A centrifuge rotor sits on a tapered shaft. One fastener must draw it down, and the same fastener must push it off the taper when undone. It stays with the rotor when that is lifted out.

Heights are from the hub's flat upper end.

- Hub end: 18 mm bore, 29 mm outside.
- Shaft: M12 thread (pitch 1.75), ending 16 mm up.
- A cover screwed to the rotor keeps the fastener captive. It has a pocket 26 mm across and 5 mm deep over the hub, then a 19 mm hole up to its top at 9 mm.
- Tightened to 10 N m with a 15 mm open spanner; pushing off takes up to 2 kN against the cover.
- Free height: 35 mm.
- Cold, damp air and disinfectant; turns at 4,500 rpm, so it must be round about its axis.
- 200 a year.

It is a flanged nut, turned from 303 stainless, which stands the damp and cuts cleanly. Turning thread, flange and body together keeps it in balance; two spanner flats are milled afterwards, opposite each other.

The 24 mm flange does both jobs. Tightened to 10 N m, the thread pulls with about 10 / (0.2 × 0.012) = 4.2 kN, and the flange presses on the hub round its 18 mm bore at some 21 MPa. Undone, it rises 1 mm, meets the cover and lifts the rotor. At 2 kN the 4 mm flange sees 2,000 / (π × 18 × 4) = 9 MPa in shear.

The body is 18 mm across, to turn freely in the cover's 19 mm hole. It is 26 mm high, and the 15 mm flats take up the top 12 mm, so a spanner works 5 mm above the cover.

The model, in build123d:

```python
"""Rotor nut."""

from math import radians, sin, tan
from build123d import *

NUT_THREAD = 12
NUT_FLANGE, NUT_FLANGE_T, NUT_D, NUT_H, NUT_FLATS, NUT_FLATS_H = 24, 4, 18, 26, 15, 12
CUT = Mode.SUBTRACT


def corner_arcs(points):
    """Start, middle and end of the arc at each corner (x, y, radius) of a closed outline."""
    arcs = []
    for a, b, c in zip(points[-1:] + points, points, points[1:] + points[:1]):
        at, r = Vector(*b[:2]), b[2] if len(b) > 2 else 0
        u, v = (Vector(*a[:2]) - at).normalized(), (Vector(*c[:2]) - at).normalized()
        half = radians(u.get_angle(v)) / 2
        arcs.append((at + u * r / tan(half), at + (u + v).normalized() * (r / sin(half) - r), at + v * r / tan(half)) if r else (at, None, at))
    return arcs


def outline(points):
    """A face through corners (x, y), or (x, y, radius) where they are rounded."""
    arcs, edges = corner_arcs(list(points)), []
    for (start, middle, end), following in zip(arcs, arcs[1:] + arcs[:1]):
        if middle is not None:
            edges.append(Edge.make_three_point_arc(start, middle, end))
        if (following[0] - end).length > 1e-6:
            edges.append(Edge.make_line(end, following[0]))
    return Face(Wire(edges))


def oblong(x0, x1, y0, y1, r=0):
    return outline([(x0, y0, r), (x1, y0, r), (x1, y1, r), (x0, y1, r)])


def pad(sketches, axis, start, end, mode=Mode.ADD):
    """Extrudes sketches, drawn in the other two coordinates, from start to end along the axis."""
    plane = {"X": Plane.YZ.offset(start), "Y": Plane.XZ.offset(-start), "Z": Plane.XY.offset(start)}[axis]
    faces = [plane * face for face in (sketches if isinstance(sketches, list) else [sketches])]
    extrude(faces, end - start, dir=getattr(Axis, axis).direction, mode=mode)


def turned(points, mode=Mode.ADD):
    """Revolves an outline of (radius, z) about the z axis."""
    revolve(Plane.XZ * outline(points), Axis.Z, mode=mode)


def both(value):
    return -value, value


def nut_profile():
    return [(NUT_D / 2 - 1, NUT_H), (NUT_D / 2, NUT_H - 1), (NUT_D / 2, NUT_FLANGE_T), (NUT_FLANGE / 2, NUT_FLANGE_T), (NUT_FLANGE / 2, 0)]


with BuildPart() as nut:
    turned([(NUT_THREAD / 2, 0), (NUT_THREAD / 2, NUT_H)] + nut_profile())
    pad([oblong(s * NUT_FLATS / 2, s * NUT_D, *both(NUT_D)) for s in (-1, 1)], "Z", NUT_H - NUT_FLATS_H, NUT_H, CUT)  # spanner flats

result = nut.part
```
